- The sprung half of a drone's camera mount: hangs on rubber dampers and carries a camera cradle that the user tilts by hand.
- Datum: middle of the damper pattern, at the underside of the dampers' grooves; x forward, y left, z up.
- Dampers: at (±27.5, ±19), grooves 6.2 mm across and 1.5 mm wide.
- Cradle: pivots on an M3 screw along y at x = −2, z = −15, between ears whose inner faces are at y = ±10.6. Its roof is at z = −21.5 when level, and rises by its draft to z = −21.3 at its rear edge, x = −12.5.
- Two O-rings, 7 × 1.5 mm, give the friction, squeezed by about a quarter.
- Travel: level to 90° down, with a firm stop at each end.
- A D-shaped end cover, 16 mm wide, 12.1 mm high and 1.8 mm thick, sits at y = 17.2 with 1.7 × 6 mm tapping screws at x = ±5.4, z = 4.
- A lead passes down ahead of the pivot.
- Cradle and camera up to 0.11 kg, 15 g landings; 30,000 a year.

One ABS moulding joins dampers, pivot and stops, so their positions cannot drift apart in assembly. Slides form the pivot bore and the hood's open end.

The plate is 1.5 mm thick to suit the grooves. A hollow tongue, about 20 mm across, hangs between the ears, with side walls of about 1.9 mm. Each wall has a 3.1 mm pivot hole in a 10.2 mm recess. The recess floor is at y = ±9.5, which leaves 1.1 mm to the ear for a 1.5 mm ring: the quarter squeeze.

The tongue's lower front edge meets the cradle's roof when the camera is level. Its rear is rounded about the pivot to let the roof swing past, until a block behind stops it at 90°.

Above the plate, a barrel-roofed hood runs 38 mm across, cover included. Its left end is cut back for the cover and has two bosses for the screws. A 9 × 18 mm window at x = 15 passes the lead.

The part in build123d (millimetres):

```python
"""Lower hanger. The brief's datum lies at x = 0, y = 0, z = 89.5 here."""

import math
from build123d import *

DRAFT = 1
SMALL_PILOT_D = 1.3
PIVOT_X = -2
TILT_Z = 74.5
PIVOT_D = 3.1
PLATE_T = 1.5
LOWER_PLATE_Z = 89.5
DAMPERS = [(x, y) for x in (-27.5, 27.5) for y in (-19, 19)]
DAMPER_D = 8.6
DAMPER_NECK = 6.2
HOOD_W, HOOD_L, HOOD_TOP, HANGER_W = 16, 38, 101.6, 20
COVER_T, COVER_SCREWS = 1.8, [(-5.4, 93.5), (5.4, 93.5)]  # on the hood's left end; x, z
COVER_Y = HOOD_L / 2 - COVER_T
FRICTION_RING = (7, 1.5)
RING_FLOOR = 9.5
CAMERA_Z = 44
CRADLE_H = 48


def slope(degrees):
    return math.tan(math.radians(degrees))


def pins(spots, d, root, tip, draft=0.0, on=Plane.XY):
    """Bosses or holes square to a plane, d across at their tip and wider by the draft at their root."""
    way, high = on.z_dir * (1 if tip > root else -1), abs(tip - root)
    planes = [Plane(on.from_local_coords((x, y, root)), z_dir=way) for x, y in spots]
    return [Solid.make_cone(d / 2 + high * slope(draft), d / 2, high, p) if draft else Solid.make_cylinder(d / 2, high, p) for p in planes]


def holes(spots, d, mouth, floor, on=Plane.XY):
    """Cored holes, d across at their mouth and narrower by the draft at their floor."""
    return pins(spots, d - 2 * abs(floor - mouth) * slope(0.6), mouth, floor, 0.6, on)


def bar(a, b, wide, root, tip, draft=0.6, on=Plane.XY, round_ends=False):
    """A rib from a to b, as wide as given at its tip and thicker by the draft at its root."""
    a, b, grow = Vector(a), Vector(b), abs(tip - root) * slope(draft)
    with BuildPart() as rib:
        for level, more in ((root, 2 * grow), (tip, 0)):
            with BuildSketch(on.offset(level)), Locations(Location((a + b) / 2, math.degrees(math.atan2(b.Y - a.Y, b.X - a.X)))):
                if round_ends:
                    SlotCenterToCenter((b - a).length, wide + more)
                else:
                    Rectangle((b - a).length + more, wide + more)
        loft(ruled=True)
    return rib.part


def prism(outline, on, start, end, taper=0, corner=0):
    """A polygon on a plane, drawn out square to it from start to end, where it is smaller by the taper."""
    with BuildPart() as piece:
        with BuildSketch(on.offset(start)) as shape:
            turn = sum(a[0] * b[1] - a[1] * b[0] for a, b in zip(outline, [*outline[1:], outline[0]]))
            Polygon(*(outline if turn > 0 else outline[::-1]), align=None)
            if corner:
                fillet(shape.vertices(), corner)
        face = shape.sketch.face()
        extrude(face if (face.normal_at().dot(on.z_dir) > 0) == (end > start) else -face, abs(end - start), taper=taper)
    return piece.part


def box(u0, u1, v0, v1):
    return [(u0, v0), (u1, v0), (u1, v1), (u0, v1)]


SIDE = Plane((0, 0, 0), x_dir=(1, 0, 0), z_dir=(0, -1, 0))  # sketches in x and z; depths count toward -y


def dee(wide, deep, back=0.0):
    """A D section: its flat side lies on the sketch's x axis (or so far behind it), and it bulges toward +y."""
    lean = 1.5
    radius = (wide / 2 - deep * slope(lean)) / (1 / math.cos(math.radians(lean)) - slope(lean))
    edge = Vector(radius, 0).rotate(Axis.Z, lean) + Vector(0, deep - radius)
    foot = wide / 2 + back * slope(lean)
    with BuildSketch() as shape:
        with BuildLine():
            ThreePointArc((edge.X, edge.Y), (0, deep), (-edge.X, edge.Y))
            Polyline((-edge.X, edge.Y), (-foot, -back), (foot, -back), (edge.X, edge.Y))
        make_face()
    return shape.sketch


def dee_bar(wide, deep, start, end, back=0.0):
    """A D section along x, flat toward -y, whose ends lean by the draft."""
    with BuildPart() as piece:
        extrude(Plane((start, 0, 0), x_dir=(0, 0, -1), z_dir=(1, 0, 0)) * dee(wide, deep, back), end - start, dir=(1, 0, 0))
        lean = (deep + 1) * slope(DRAFT)
        add(prism([(start, -back), (end, -back), (end - lean, deep + 1), (start + lean, deep + 1)], Plane.XY, -wide, wide), mode=Mode.INTERSECT)
    return piece.part


def hanger_plate(z, spots, window):
    """A waisted plate with an arm to each of the spots."""
    with BuildPart() as plate:
        with BuildSketch(Plane.XY.offset(z)):
            RectangleRounded(46, 30, 4)
            for x, y in spots:
                with Locations(Location((0.7 * x, 0.7 * y), math.degrees(math.atan2(y, x)))):
                    SlotCenterToCenter(0.6 * math.hypot(x, y), 6.4)
            with Locations(DAMPERS):
                Circle(DAMPER_D / 2 + 1)
                Circle(DAMPER_NECK / 2, mode=Mode.SUBTRACT)
            with Locations((window, 0)):
                RectangleRounded(9, 18, 3, mode=Mode.SUBTRACT)
        extrude(amount=PLATE_T)
    return plate.part


def hood(wall=0.0):
    """The barrel-roofed housing on the lower plate, or the room in it."""
    return Pos(0, 0, LOWER_PLATE_Z) * Rot(0, 0, 90) * Rot(90, 0, 0) * dee_bar(HOOD_W - 2 * wall, HOOD_TOP - LOWER_PLATE_Z - wall, wall - HOOD_L / 2, HOOD_L / 2 - wall)


def past_cover(level=COVER_Y):
    """All round the hood's left end that lies beyond a level."""
    return prism(box(-HOOD_W, HOOD_W, LOWER_PLATE_Z - 1, HOOD_TOP + 1), SIDE, -level, -HOOD_L)


def hood_pocket():
    """The hollow behind the cover, and the pilot holes in its two bosses."""
    wall, floor = PLATE_T, HANGER_W / 2 - 0.5
    with BuildPart() as pocket:
        end = SIDE.offset(-COVER_Y) * Pos(0, LOWER_PLATE_Z + wall) * dee(HOOD_W - 2 * wall, HOOD_TOP - LOWER_PLATE_Z - 2 * wall)
        extrude(end, COVER_Y - floor, taper=DRAFT)
        add([bar((x, z), (x, LOWER_PLATE_Z), 3.4, -floor, -COVER_Y, DRAFT, SIDE, round_ends=True) for x, z in COVER_SCREWS], mode=Mode.SUBTRACT)
    return [pocket.part, *holes(COVER_SCREWS, SMALL_PILOT_D + 0.06, -COVER_Y, -COVER_Y + 5.2, SIDE)]


def pivot_seat(side):
    """The pivot hole in one wall of the tongue, and the recess for a friction ring."""
    bore, cord = FRICTION_RING
    return pins([(PIVOT_X, TILT_Z)], PIVOT_D, -side * 30, -side * 6, on=SIDE) + pins([(PIVOT_X, TILT_Z)], bore + 2 * cord + 0.2, -side * 30, -side * RING_FLOOR, on=SIDE)


def hanger_cores():
    """The hollows of the tongue and of the hood's right end, both open downward."""
    radius, inner = HOOD_W / 2, HANGER_W / 2 - 1.9
    roof = Pos(0, 0, -0.01) * hood(1.8)
    with BuildPart() as cores:
        add(prism(box(-radius + 1.5, radius - 1.5, -inner, inner), Plane.XY, TILT_Z - 10, LOWER_PLATE_Z + 0.5, 0.6))
        add(roof & prism(box(-10, 10, -inner + 0.25, inner - 0.25), Plane.XY, LOWER_PLATE_Z - 1, HOOD_TOP, 0.6))
        add(roof & prism(box(-10, 10, -HANGER_W / 2 - 0.3, -30), Plane.XY, LOWER_PLATE_Z - 1, HOOD_TOP, 0.6))
    return cores.part


top = CAMERA_Z + CRADLE_H / 2  # of the cradle
radius, lean = HOOD_W / 2, (LOWER_PLATE_Z - top) * slope(0.6)
swing = TILT_Z - top - 0.2  # from the pivot's height down to the rear edge of the cradle's roof
with BuildPart() as tongue:
    with BuildSketch(SIDE):
        with BuildLine():
            RadiusArc((PIVOT_X, top + 0.5), (-radius + lean, TILT_Z - 0.3), swing - 0.3)
            Polyline((-radius + lean, TILT_Z - 0.3), (-radius, LOWER_PLATE_Z), (radius, LOWER_PLATE_Z), (radius - lean, top), (radius - 3, top), (PIVOT_X, top + 0.5))
        make_face()
    extrude(amount=HANGER_W / 2 + 1, both=True)
    add(prism(box(-20, 20, -HANGER_W / 2 - 0.15, HANGER_W / 2 + 0.15), Plane.XY, LOWER_PLATE_Z, top, 0.6), mode=Mode.INTERSECT)
with BuildPart() as hanger:
    add(hanger_plate(LOWER_PLATE_Z, DAMPERS, 15))
    add([hood(), tongue.part])
    add(bar((PIVOT_X - swing, 0), (-radius + 1, 0), 12, LOWER_PLATE_Z, TILT_Z + 8))  # stops the camera when it looks straight down
    add([hanger_cores(), past_cover(), *hood_pocket()], mode=Mode.SUBTRACT)
    add(pivot_seat(1) + pivot_seat(-1), mode=Mode.SUBTRACT)

result = hanger.part
```
